The front wall of an equipment box, 1.9 mm aluminium sheet and painted, is to be stiffened on its outside just below the lid, where people lean on it and knock it.

Datum: the middle of the wall, at the lower edge of the lid's rim. The wall has two 4.5 mm holes, 17 mm below the datum and 320 mm to each side, for M4 screws with nuts behind. The wall itself ends 338 mm from the middle; the box ends at 370 mm, and you may use that width. Between the two stand the corner posts, whose front lies 1.9 mm behind the wall's outer face. The wall's upper edge, 30 mm above the datum and behind the lid's rim, is folded 25 mm inward. Stay below the lid's rim, so that the lid still lifts off. A robot arm sweeps past 25 mm in front of the wall.

It is out in the rain. One per machine, 20 a year.

A flat strip is enough for knocks; for leaning it is also glued on, as shown below. In the same 1.9 mm 5052 sheet as the wall, it doubles the metal where hands and cassettes hit, and the two don't corrode each other. A folded channel would be much stiffer, but it would catch mud and sleeves and eat into the arm's room. The flat strip takes up about 2 mm of the 25 mm with its adhesive, plus the screw heads.

It is 30 mm high, with its upper edge 2 mm below the lid's rim, so the lid lifts without touching it. The holes lie at mid height.

The strip is 668 mm long, with upright ends and corners rounded by 2 mm. The wall's ends are bent inward round 3.8 mm, so its flat face ends about 334 mm from the middle, and the strip ends there too. A top of 732 mm with sloping ends would use nearly the box's whole width, but past the wall's end it would stand free, as points 25 mm long and 1.9 mm in front of the corner posts, and would catch sleeves.

With screws only near its ends, it would add its own stiffness and not act as one thick plate with the wall. For knocks that would do, but not for leaning. The strip alone has 30 x 1.9³ / 12 = 17 mm⁴, against about 7000 mm⁴ for the wall's folded edge with the upper 62 mm of its sheet, so it would add under 1%. It is therefore also glued to the wall over its whole face, with a two-part structural epoxy. Then that edge is about 17% stiffer, and strip and wall bend as one 3.8 mm plate, four times as stiff as the two loose sheets. The laser cuts outline and holes in one go, and it is powder coated.

The epoxy goes between the painted faces, which are first roughened and wiped clean, and the strip is clamped along its length until it sets. The strip's 57 mm² lie 3.9 mm from the middle axis of the joined edge, which has about 8200 mm⁴. When someone leans on the middle with 500 N, the joint carries 250 x 57 x 3.9 / (8200 x 30) = 0.2 N/mm² in shear, and sound paint holds many times that.

The part in FreeCAD (millimetres):

```python
"""Wall strip. x runs along the wall from its middle and y runs up, with the lower edge of the lid's rim at y = 993; z = 0 is the wall's outer face."""

import FreeCAD as App
import Part
from FreeCAD import Vector

clear = {2.5: 2.9, 3: 3.4, 4: 4.5, 5: 5.5, 6: 6.6, 8: 9, 10: 11, 12: 13}
wall_t = 1.9
strip_z, strip_end, strip_screw_x = (961, 991), 334, 320  # it stiffens the front wall under the lid's edge, glued on over its whole face
SIDES = (-1, 1)

strip_screws = [(s * strip_screw_x, sum(strip_z) / 2) for s in SIDES]


def make_wall_strip():
    (low, top), end = strip_z, strip_end
    strip = Part.makeBox(2 * end, top - low, wall_t, Vector(-end, low, 0))
    corners = [e for e in strip.Edges if e.BoundBox.ZLength > wall_t / 2]
    strip = strip.makeFillet(2, corners)
    holes = [Part.makeCylinder(clear[4] / 2, wall_t + 2, Vector(x, y, -1)) for x, y in strip_screws]
    return strip.cut(holes)


result = make_wall_strip()
Part.show(result)
```
